A toy pig wears a collar in the groove between its fixed head and body. The collar is made as two halves that meet on the pig's middle plane; this is the left one.

Datum: the neck's axis, at the middle of the groove.
- The groove is 7 mm wide at the middle plane, and each side opens by 0.6 degrees outward. Its floor is an oval neck tube, 60 mm wide and 52 high.
- The right half has two holes square to the joint, 1.84 mm across and 7 mm long, 33.6 mm above and below the axis.
- A bell hangs underneath. Its seat is an oval of 85.3 x 74.3 mm about the axis. Its pocket is centred on the groove and 5 mm wide across both halves: a slot 2.2 mm long along the neck, then a chamber 4.4 mm long, from 38.6 to 40.1 mm below the axis.
- Plush covers the top; the rest is in sight.
- Children tug at the bell.
- 60,000 a year.

The collar has to fill its groove, stay centred and hold the bell. Moulded polypropylene suits it, since it gives under a tug instead of cracking.

The half ring is 6.7 mm wide at the joint and its sides lean with the groove. Outside it follows an 85 x 74 mm oval, just inside the bell's seat. A solid section down to the neck would be over 12 mm thick at the side, so the rim is 3.5 mm there and a web, 1.4 mm thick at the joint and up to 2.2 mm at the side, reaches in to 0.15 mm from the neck tube.

Top and bottom the rim grows to 6.6 mm to hold two 2.3 mm tapping screws. Their heads sit in notches 2.4 mm from the joint, so 8 mm screws reach 5.6 mm into the right half.

Half of a T stands under the rim: a 2 mm neck and a 4.2 mm head, 2.4 mm wide on this side, with 0.1 mm of play in the bell. A flat under the plush hides the gate's mark. Four recesses, about 3 mm wide, run along the outside.

The part in build123d (millimetres):

```python
"""Collar left, drawn in its place in the pig: x to the pig's left from the joint, y to its rear, z up.

The brief's datum is the origin of NECK, at (0, -6, 61); the neck's axis rises 28 degrees toward the head.
"""

import math
from build123d import *

DRAFT = 0.6
LEAN = math.tan(math.radians(DRAFT))
FAR = 60  # beyond either side of the shells
NECK_TILT = 28
NECK = Plane((0, -6, 61), (1, 0, 0), (0, -math.cos(math.radians(NECK_TILT)), math.sin(math.radians(NECK_TILT))))  # z points to the head
NECK_GAP = 3.5  # half the groove that the collar lies in
SPIGOT = (30, 26)  # half axes of the body's neck tube
FIT = 0.15  # play between mouldings
COLLAR, COLLAR_BORE, COLLAR_WEB = (42.5, 37), (39, 30.4), 1.4
COLLAR_SCREW_V = 33.6
COLLAR_FLAT = 0.6  # off its top edge, under the hood, where the gate is trimmed
COLLAR_RECESSES = [(-26, -16), (-11, -1), (4, 14), (17, 26)]  # from, to, up the collar
COLLAR_RECESS_W, COLLAR_RECESS_DEPTH = 2.8, 2.4
COLLAR_TONGUE = (0, 2, 4.2, 2.4)
TONGUE_L = (1.7, 1.3)
SMALL_SCREW = 2.3


def polar(at, radius, angle):
    return at[0] + radius * math.cos(math.radians(angle)), at[1] + radius * math.sin(math.radians(angle))


def bearing(a, b):
    """The direction from a to b."""
    return math.degrees(math.atan2(b[1] - a[1], b[0] - a[0]))


def peg(at, d, x0, x1, draft=DRAFT):
    """A round boss or core pin across the pig, d at x0, that narrows toward x1 (widens, if the draft is negative)."""
    place, length = Plane((x0, *at), z_dir=(x1 - x0, 0, 0)), abs(x1 - x0)
    return Solid.make_cone(d / 2, d / 2 - length * math.tan(math.radians(draft)), length, place) if draft else Solid.make_cylinder(d / 2, length, place)


def rib(ys, zs, x0, x1, draft=DRAFT):
    """A rib or pocket across the pig with that section at x0, drafted like a peg."""
    less = abs(x1 - x0) * math.tan(math.radians(draft))
    return Solid.make_loft([Wire.make_polygon([(x, ys[0] + e, zs[0] + e), (x, ys[1] - e, zs[0] + e), (x, ys[1] - e, zs[1] - e), (x, ys[0] + e, zs[1] - e)])
                            for x, e in ((x0, 0), (x1, less))], True)


def block(xs, ys, zs):
    return Solid.make_box(xs[1] - xs[0], ys[1] - ys[0], zs[1] - zs[0], Plane((xs[0], ys[0], zs[0])))


def neck_slice(w0, w1, lean0, lean1):
    """What lies from w0 to w1 along the neck; each face leans for draft, toward the head (1) or the body (-1)."""
    edge = [(x, -150, w + lean * LEAN * x) for x, w, lean in ((-5, w0, lean0), (FAR, w0, lean0), (FAR, w1, lean1), (-5, w1, lean1))]
    return NECK * Solid.extrude(Face(Wire.make_polygon(edge)), (0, 300, 0))


def neck_tube(axes, more, w0, w1):
    """An oval cylinder along the neck."""
    return NECK * Solid.extrude(Face(Wire([Edge.make_ellipse(axes[0] + more, axes[1] + more, Plane.XY.offset(w0))])), (0, 0, w1 - w0)).rotate(Axis.Z, 180)


def belt(circles, x, more=0):
    """The outline at x that runs anticlockwise round circles (middle, radius; negative for a hollow corner), grown by more."""
    ways = [bearing(a, b) - math.degrees(math.acos((r - s) / math.dist(a, b))) for (a, r), (b, s) in zip(circles, circles[1:] + circles[:1])]
    edges = []
    for k, (at, r) in enumerate(circles):
        turn = (ways[k] - ways[k - 1]) % 360 - 360 * (r < 0)
        arc = [(x, *polar(at, r + more, ways[k - 1] + turn * t)) for t in (0, 0.5, 1)]
        after, s = circles[(k + 1) % len(circles)]
        edges += [Edge.make_three_point_arc(*arc), Edge.make_line(arc[2], (x, *polar(after, s + more, ways[k])))]
    return Wire(edges)


def plate(circles, x0, x1, more=0, draft=DRAFT):
    """A solid on such an outline from x0 to x1, drafted like a peg."""
    if not draft:
        return Solid.extrude(Face(belt(circles, x0, more)), (x1 - x0, 0, 0))
    return Solid.make_loft([belt(circles, x0, more), belt(circles, x1, more - abs(x1 - x0) * math.tan(math.radians(draft)))], True)


COLLAR_SCREWS = [tuple(NECK.from_local_coords((0, v, 0)))[1:] for v in (-COLLAR_SCREW_V, COLLAR_SCREW_V)]
COLLAR_FLOOR_X = 2.4
COLLAR_TOP = NECK.from_local_coords((0, COLLAR[1], NECK_GAP - FIT))


def bell_tongue(sizes, root, more=0):
    """Half of the T under the collar that the bell closes round; its neck reaches up into the rim by root."""
    (w, neck, head, half), (neck_l, head_l), v = sizes, TONGUE_L, -COLLAR[1]
    return [NECK * block((0, half + more), (v - neck_l - 0.2, v + root), (w - neck / 2 - more, w + neck / 2 + more)),
            NECK * block((0, half + more), (v - neck_l - head_l - more, v - neck_l + more), (w - head / 2 - more, w + head / 2 + more))]


def collar_recesses():
    pockets = [NECK * rib(vs, (-COLLAR_RECESS_W / 2, COLLAR_RECESS_W / 2), 22, FAR, -DRAFT) for vs in COLLAR_RECESSES]
    return [p - neck_tube(COLLAR, -COLLAR_RECESS_DEPTH, -10, 10) for p in pockets]


def collar_wells(floor, more):
    """Notches in the rim for the heads of its two screws."""
    return [plate([(at, 2.3), (polar(at, 6, way - NECK_TILT), 2.3)], floor - more, FAR, more, -DRAFT) for at, way in zip(COLLAR_SCREWS, (270, 90))]


floor = COLLAR_FLOOR_X
hole = SMALL_SCREW + 0.3

face = NECK_GAP - FIT
with BuildPart() as half:
    add(neck_tube(COLLAR, 0, -10, 10) & neck_slice(-face, face, -1, 1))
    add(neck_tube(COLLAR_BORE, 0, -10, 10), mode=Mode.SUBTRACT)
    add((neck_tube(COLLAR, -1, -10, 10) - neck_tube(SPIGOT, FIT, -11, 11)) & neck_slice(-COLLAR_WEB / 2, COLLAR_WEB / 2, -1, 1))
    add(block((-FAR, 0), (-100, 100), (0, 150)), mode=Mode.SUBTRACT)
    add(bell_tongue(COLLAR_TONGUE, 0.6))
    add([*collar_recesses(), *collar_wells(floor, 0), rib((-FAR, FAR), (COLLAR_TOP.Z - COLLAR_FLAT, 150), 0, FAR, -DRAFT)], mode=Mode.SUBTRACT)
    add([peg(at, hole, -1, floor + 1, 0) for at in COLLAR_SCREWS], mode=Mode.SUBTRACT)

result = half.part
```
